- Fixes the end of a thigh strap to the metal cuff that holds the user's thigh in a walking exoskeleton.
- The strap is webbing, 50 mm wide and 1.5 mm thick.
- The cuff ends in a flat tab, 60 mm wide, 24 mm long and 6 mm thick. It has two M5 threads, 28 mm apart across the strap, 12 mm from the tab's end.
- Pull on the strap: 420 N, half of the 840 N with which the thigh can bear on the cuff.
- The webbing has holes for the screws, but must not tear from them.
- It lies near the user's other leg, so it should be low and have no sharp corners.
- 400 a year.

To spare the holes in the webbing, the pull has to go through friction across the whole width. So this is a flat bar, as long as the strap is wide: 50 x 18 x 3 mm, with 4 mm corners and two 5.5 mm holes 28 mm apart. It fits on the 24 mm tab with 3 mm to spare on each side.

With friction of about 0.2 on both faces of the strap, 420 N needs 420 / 0.4 = 1,050 N of clamping, or 525 N per screw, which an M5 gives easily.

The bar reaches 11 mm past each screw. At that clamping force the bending at a hole, where 12.5 mm of width with rounded edges is left, gives about 70 MPa. 6061-T6 bears more than three times that, but not an M5's usual torque: 5 Nm gives about 5,000 N per screw, or some 665 MPa, and would bend the bar. So the screws are tightened to 1.5 Nm. That gives about 1,500 N each, nearly three times the need, and 199 MPa. The bar is laser-cut from sheet and anodised.

Round corners in the outline aren't enough: laser-cut edges are square, and could scratch the other leg and chafe the webbing. So all edges of both faces, the holes' too, are rounded by 0.5 mm before the bar is anodised.

CAD program (build123d, mm):

```python
"""Strap clamp."""

from build123d import *

CLEAR = {3: 3.4, 4: 4.5, 5: 5.5, 6: 6.6, 8: 9, 10: 11}
CLAMP_W = 18
CLAMP_T = 3
CLAMP_EDGE = 0.5  # rounding, for the webbing and the other leg
STRAP_CLAMP = (50, [(0, -14), (0, 14)])
ORIGIN = [(0, 0)]
CUT = Mode.SUBTRACT


def outline(points):
    """A face through corners (x, y) or (x, y, radius)."""
    face = Face(Wire.make_polygon([p[:2] for p in points]))
    for x, y, r in (p for p in points if len(p) > 2):
        face = face.fillet_2d(r, [face.vertices().sort_by_distance((x, y, 0))[0]])
    return face if face.normal_at().Z > 0 else -face


def prism(shape, z0, z1, on=Plane.XY, mode=Mode.ADD):
    """Extrudes a face, or an outline's corners, between two heights over a plane."""
    face = outline(shape) if isinstance(shape, list) else shape
    extrude(on.offset(z0) * face, z1 - z0, dir=on.z_dir, mode=mode)


def rectangle(x0, x1, y0, y1, r=0):
    return [(x, y, r) if r else (x, y) for x, y in ((x0, y0), (x1, y0), (x1, y1), (x0, y1))]


def block(x0, x1, y0, y1, z0, z1, r=0, on=Plane.XY, mode=Mode.ADD):
    prism(rectangle(x0, x1, y0, y1, r), z0, z1, on, mode)


def rods(d, z0, z1, at=ORIGIN, on=Plane.XY):
    return [on * Solid.make_cylinder(d / 2, abs(z1 - z0), Plane((x, y, min(z0, z1)))) for x, y in at]


def bore(d, z0, z1, at=ORIGIN, on=Plane.XY):
    add(rods(d, z0, z1, at, on), mode=CUT)


def clamp_bar(length, screws):
    """It squeezes the whole width of a strap or belt, so that the holes in the cloth bear no load."""
    with BuildPart() as part:
        block(-CLAMP_W / 2, CLAMP_W / 2, -length / 2, length / 2, 0, CLAMP_T, r=4)
        bore(CLEAR[5], 0, CLAMP_T, screws)
        fillet([e for f in part.faces().filter_by(Axis.Z) for e in f.edges()], CLAMP_EDGE)
    return part.part


result = clamp_bar(*STRAP_CLAMP)
```
